This shaft joins a submerged electric motor to its pump impeller. All positions run forward from the aft face of the aft bearing, in mm.
- Bearings: two 608 (8 x 22 x 7), starting at 0 and 59, pressed on the shaft.
- Magnet rotor, bore 10, from 12 to 48, bonded on.
- Two lip seals for an 8 mm shaft, from 67 to 77. They are pushed on from the front, after the rotor, and must not be cut.
- Impeller: bore 7.02, from 80.5 to 98.5, driven by a 3 mm cross pin at 82.5, which lies in a slot across the hub's aft face, and drawn against that pin by an M6 lock nut in front.
- 0.7 N m lasting, 1.3 N m peak, 8,500 rpm, both directions; forward pull up to 120 N.
- The front end stands in fresh or brackish water.
- 300 a year.

Everything ahead of the seals must be smaller than their lips' seat, or fitting would cut them. So the shaft steps down from 7.98 mm under the seals to 6.98 mm for the impeller, over a cone 1.6 mm long that the lips ride on the way in. Thread and pin hole lie in the smaller part, and the lips pass them untouched.

Stainless 316 stands brackish water. The shaft is turned against a centre, then ground where bearings and seals sit. The bearing seats are 8.005 mm for a press fit. The rotor's seat is 9.96 mm, which leaves 0.02 mm a side for adhesive.

The seals' seat is hard chromed. Lips want at least 45 HRC under them, and plain 316 has less than 20. At 8,500 rpm the seat runs at 3.6 m/s, so silt under the lips would wear a groove in bare 316 and let water into the motor. Hard chrome has over 60 HRC. The seat is ground to 7.90 mm, plated, and ground back to 7.98 mm, which leaves 0.04 mm of chrome. All else is masked, and the edge where the seat meets the cone is polished after plating, so that no bead of chrome cuts the lips.

The pin hole is the weak section in torsion: about 43 mm³ is left, so 1.3 N m gives 30 MPa before the hole's notch effect. The 4.6 mm relief behind the thread carries only the pull, 120 N / 16.6 mm² = 7 MPa besides the nut's preload.

CAD program (CadQuery, mm):

```python
"""Thruster shaft. z runs forward; the aft face of the aft bearing, the brief's zero, is at z = 45."""

import cadquery as cq

SHAFT_D = 8
SHAFT_SHOULDER = 10
AFT_BEARING_Z = 45
FORE_BEARING_Z = 104
BEARING = (8, 22, 7)  # 608
HEAD_END = 124
HUB_BORE = 7
HUB_NOSE = 143.5
DRIVE_PIN_Z = 127.5

AFT_BEARING_END = AFT_BEARING_Z + BEARING[2]
LEAD_IN = 1.6
SHAFT_THREAD, SHAFT_END, HUB_SEAT, LAND_END = 6, HUB_NOSE + 8, HUB_BORE - 0.02, HEAD_END - 1  # the seals' lips pass thread, seat and pin hole untouched
JOURNAL, SEAL_LAND, ROTOR_SEAT, JOURNAL_END = SHAFT_D + 0.005, SHAFT_D - 0.02, SHAFT_SHOULDER - 0.04, FORE_BEARING_Z + BEARING[2]  # k5 and f6, both ground; SEAL_LAND is the size over 0.04 of hard chrome
SHAFT = [  # (diameter, z)
    (0, AFT_BEARING_Z), (JOURNAL, AFT_BEARING_Z), (JOURNAL, AFT_BEARING_END), (ROTOR_SEAT, AFT_BEARING_END), (ROTOR_SEAT, FORE_BEARING_Z), (JOURNAL, FORE_BEARING_Z),
    (JOURNAL, JOURNAL_END), (SEAL_LAND, JOURNAL_END + 0.5), (SEAL_LAND, LAND_END), (HUB_SEAT, LAND_END + LEAD_IN), (HUB_SEAT, HUB_NOSE - 2.5),
    (4.6, HUB_NOSE - 2.5), (4.6, HUB_NOSE - 0.5), (SHAFT_THREAD, HUB_NOSE - 0.5), (SHAFT_THREAD, SHAFT_END), (0, SHAFT_END),
]
DRIVE_PIN = (3, 14)

shaft = (
    cq.Workplane("XZ")
    .polyline([(d / 2, z) for d, z in SHAFT])
    .close()
    .revolve(360, (0, 0), (0, 1))
)
shaft = shaft.edges(cq.selectors.RadiusNthSelector(-1)).chamfer(0.3)  # both ends of the rotor seat
shaft = shaft.faces("<Z").edges().chamfer(0.4)
shaft = shaft.faces(">Z").edges().chamfer(0.7)

pin_hole = (
    cq.Workplane("YZ", origin=(0, 0, DRIVE_PIN_Z))
    .circle((DRIVE_PIN[0] - 0.02) / 2)
    .extrude(HUB_BORE / 2 + 1, both=True)
)

result = shaft.cut(pin_hole)
```
